Beside each swivelling wheel set of a 100 t transfer cart, an upright wall closes the wheel well and serves as the web of a lengthwise girder. It fits between two cross beams 1,264.6 mm apart and stands from 125.4 to 674.6 mm above the floor, with a 25.4 mm deck on top, of which about 1 m works with it, and, at the cart's middle, an 80 by 25.4 mm flange below; the girder takes up to 465 kN m there, and up to 260 kN of shear. Five leads and hoses of 7 to 18 mm, spread over 135 mm about the middle, pass through it 602 mm above the floor, held against tugging, and their plugs are 50 mm across. The yearly need is 72.

As a girder web this wants to be tall and nearly whole, so it is one rectangle, 1,264.6 by 549.2 mm, that fills the space between beams and deck. In S355 of 25.4 mm the girder has about 3,300 cm³, and 465 kN m gives 141 MPa. Stress alone would allow a thinner web. I keep the thickness of the deck and flange, and take the stiffness for the extra weight.

The only opening is a slot of 240 by 60 mm with round ends, centred at 602 mm. It takes a split grommet that grips each lead, and it is high enough for a 50 mm plug to pass first. It lies close to the girder's neutral axis, about 560 mm up, so it costs hardly any bending strength. In shear, the 489 mm of web that remain see 21 MPa. Laser cutting makes outline and slot in one go, with no sharp corner to start a crack.

CAD program (OpenSCAD, mm):

```openscad
// Well web, drawn lying flat: X runs along the cart from the middle of the well, Y is the height above the floor.

$fn = 96;

PLATE = 25.4;
HEIGHT = 700;
UNDER = HEIGHT - PLATE;
SIDE_FOOT_Z = 100;
WELL = 645;
WELL_IN = WELL - PLATE / 2;
WEB_Z = SIDE_FOOT_Z + PLATE;
WELL_WAY_W = 240;
WELL_WAY_H = 60;
WELL_WAY_Z = 602;

// A rectangle between limits.
module span(x0, x1, y0, y1) {
    translate([x0, y0])
        square([x1 - x0, y1 - y0]);
}

module slot(length, width) {
    hull()
        for (side = [-1, 1])
            translate([side * (length - width) / 2, 0])
                circle(d = width);
}

// A flat plate about its middle plane.
linear_extrude(height = PLATE, center = true)
    difference() {
        span(-WELL_IN, WELL_IN, WEB_Z, UNDER);
        translate([0, WELL_WAY_Z])
            slot(WELL_WAY_W, WELL_WAY_H);
    }
```
